The aircraft holds its height by air pressure, and draughts from its own rotors or light on the sensor would upset the reading. Shield the sensor without sealing it.

The sensor sits on the underside of the flight board, and its port lies within a lane 2.2 wide. Nothing sticky may touch that lane. The battery pack slides past 3.2 below the board and must not drag the shield off. Other components stand close by, so keep it within 4.5 x 4.5. Heat is mild and there is no load. 200,000 a year.

Open-cell foam lets pressure through but slows draughts and blocks light, which a solid cover with a hole would do less well. It is die cut from a strip, the cheapest way to make a small block.

The block is 3.8 square, so 0.8 remains on either side of the 2.2 lane for adhesive. The strip is coated in two lanes, and the middle stays dry over the port. At 2.8 thick it fills most of the 3.2 space and leaves 0.4 to the pack at its edges. Where it rises over the sensor it is soft enough to give. Corners of 0.5 radius suit the cutting die and are less likely to peel.

The part in FreeCAD (millimetres):

```python
"""Sensor foam."""

import FreeCAD as App
import Part
from FreeCAD import Vector

FOAM_SIZE = (3.8, 3.8, 2.8)
PAD_CORNER = 0.5

foam = Part.makeBox(*FOAM_SIZE, Vector(-FOAM_SIZE[0] / 2, -FOAM_SIZE[1] / 2, 0))
upright = [e for e in foam.Edges if e.BoundBox.ZLength > FOAM_SIZE[2] / 2]
foam = foam.makeFillet(PAD_CORNER, upright)

result = foam
Part.show(result)
```
